We need the housing for the thrust bearing of a 500 N push-rod actuator, 1,000 a year. Measure from its front face.

- Bearing: 30 mm outside, 7 mm wide, rear face at 19 mm. Its outer ring is 25.6 mm inside. A rotor with a 20.8 mm flange passes through from the front.
- Front cap: 31.97 mm spigot, 3 mm long, then a 29.6 mm sleeve that presses on the bearing. Its rim is 40 mm round with six 2.5 mm radius lobes on a 42 mm circle, the first at 0°. An M2.5 screw in each reaches 4.5 mm into this part. A 1.5 mm spring pin, 18.3 mm out at 90°, is pressed 2.5 mm in.
- Motor tube: joint at 30.8 mm on a 0.2 mm shim, 34.8 mm outside. From its shoulder: 33.17 mm pilot for 3 mm, M33 × 0.75 thread from 4.5 to 8.5 mm.

Thrust is 500 N both ways, 1.7 kN in a stop blow.

Everything here is concentric except the lobes and holes, so it is turned from 6061-T6 tube in two set-ups and the lobes are milled afterwards.

From the front, a 32 mm bore, 9 mm deep, takes the cap's spigot; the 30 mm bearing seat follows, down to a shoulder at 19 mm. The shoulder's bore is 26 mm: wide enough for the rotor's flange, and touching only the outer ring. It is 1.8 mm thick. In a stop blow the shear round it is 1,700 / (π × 30 × 1.8) = 10 MPa.

The rear socket has a 33.2 mm register, then 5 mm of thread and a relief, 10 mm deep in all, so the tube's end never bottoms before its shoulder seats.

The lobes are needed only where screws go. They run out at 45° by 14.5 mm, past the tapped holes, and the barrel behind is a plain 39.7 mm. A cone then takes it down to the tube's 34.8 mm.

CAD program (CadQuery, mm):

```python
"""Front housing. Seats the main bearing."""

import math
import cadquery as cq

LEAD_IN = 0.3
CHAMFER = 0.5
BODY_D = 40
LOBES = 6
SCREW_CIRCLE = 42
LOBE_R = 2.5
LOBE_BLEND = 3
BLANK_D = 47.6  # turned before the lobes are milled
SEAM_BREAK = 0.2
CAP_SCREW = dict(d=2.5, pitch=0.45, head=4.5, key=2)  # ISO 4762 M2.5
LOBE_TAP_DEPTH = 5.5
PIN_D = 1.5
PIN_L = 5
PIN_RADIUS = 18.3
HOUSING_PIN_ANGLE = 90
FRONT_HOUSING_L, FRONT_NECK_L = 30.8, 0.3
FRONT_LOBE_L = 14.5  # to the foot of their 45 degree ends
BARREL_D = 39.7
NECK_D, NECK_ANGLE = 34.8, 30
JOINT_D = 33
REGISTER_D = 33.2  # takes the motor tube's pilot
JOINT_RELIEF_L = 1.5
FEMALE_RELIEF_D = 33.4
SOCKET_PILOT_L, SOCKET_L = 3.5, 8.5
MAIN_BEARING = dict(bore=17, outer=30, width=7, ball=3.5, balls=14)  # four-point contact, preloaded, so that the rotor has no end play
MAIN_SEAT_Z = 19  # shoulder, from the front housing's face
MAIN_SHOULDER_D = 26
CAP_PILOT_D = 32
CAP_PILOT_DEPTH = 9


def polar(radius, angle):
    return radius * math.cos(math.radians(angle)), radius * math.sin(math.radians(angle))


def turned(corners):
    """A turned solid. A corner of its half section is (diameter, z)."""
    return cq.Workplane("XZ").polyline([(d / 2, z) for d, z in corners]).close().revolve(360, (0, 0), (0, 1))


def lobed_body(length):
    lobes = cq.Workplane("XY").polarArray(SCREW_CIRCLE / 2, 0, 360, LOBES).circle(LOBE_R).extrude(length)
    return (
        cq.Workplane("XY").circle(BODY_D / 2).extrude(length)
        .union(lobes)
        .edges("|Z")
        .filter(lambda e: abs(math.hypot(e.Center().x, e.Center().y) - BODY_D / 2) < 1e-4)
        .fillet(LOBE_BLEND)
    )


def blind_hole(d, depth, tap=None):
    """A drilled hole up from z = 0, with its 118 degree point. A tapped one is d wide to depth, and its core goes two pitches on."""
    core, bottom = (d - tap, depth + 2 * tap) if tap else (d, depth)
    thread = [(d, 0), (d, depth), (core, depth)] if tap else [(d, 0)]
    return turned([(0, 0), *thread, (core, bottom), (0, bottom + 0.3 * core)])


LOBE_SPOTS = [polar(SCREW_CIRCLE / 2, k * 360 / LOBES) for k in range(LOBES)]
HOUSING_PIN_SPOT = polar(PIN_RADIUS, HOUSING_PIN_ANGLE)
NECK_L = (BARREL_D - NECK_D) / 2 / math.tan(math.radians(NECK_ANGLE))
FRONT_HOUSING_OUTSIDE = [
    (BLANK_D, 0), (BLANK_D, FRONT_LOBE_L - (BLANK_D - BARREL_D) / 2), (BARREL_D, FRONT_LOBE_L),
    (BARREL_D, FRONT_HOUSING_L - FRONT_NECK_L - NECK_L), (NECK_D, FRONT_HOUSING_L - FRONT_NECK_L), (NECK_D, FRONT_HOUSING_L),
]
FRONT_HOUSING_SOCKET = [
    (REGISTER_D + 2 * LEAD_IN, FRONT_HOUSING_L), (REGISTER_D, FRONT_HOUSING_L - LEAD_IN),
    (REGISTER_D, FRONT_HOUSING_L - SOCKET_PILOT_L), (JOINT_D, FRONT_HOUSING_L - SOCKET_PILOT_L),
    (JOINT_D, FRONT_HOUSING_L - SOCKET_L), (FEMALE_RELIEF_D, FRONT_HOUSING_L - SOCKET_L),
    (FEMALE_RELIEF_D, FRONT_HOUSING_L - SOCKET_L - JOINT_RELIEF_L), (MAIN_SHOULDER_D, FRONT_HOUSING_L - SOCKET_L - JOINT_RELIEF_L),
]
FRONT_HOUSING_SEAT = [
    (MAIN_SHOULDER_D, MAIN_SEAT_Z), (MAIN_BEARING["outer"], MAIN_SEAT_Z),
    (MAIN_BEARING["outer"], CAP_PILOT_DEPTH + CHAMFER), (MAIN_BEARING["outer"] + 2 * CHAMFER, CAP_PILOT_DEPTH),
    (CAP_PILOT_D, CAP_PILOT_DEPTH), (CAP_PILOT_D, CHAMFER), (CAP_PILOT_D + 2 * CHAMFER, 0),
]

tapped = blind_hole(CAP_SCREW["d"], LOBE_TAP_DEPTH, CAP_SCREW["pitch"])
pinned = blind_hole(PIN_D, PIN_L / 2)
body = lobed_body(FRONT_HOUSING_L).faces("<Z").edges().chamfer(SEAM_BREAK)

result = (
    turned(FRONT_HOUSING_OUTSIDE + FRONT_HOUSING_SOCKET + FRONT_HOUSING_SEAT)
    .intersect(body)
    .cut(cq.Workplane("XY").pushPoints(LOBE_SPOTS).eachpoint(lambda loc: tapped.val().moved(loc)))
    .cut(pinned.translate((*HOUSING_PIN_SPOT, 0)))
)
```
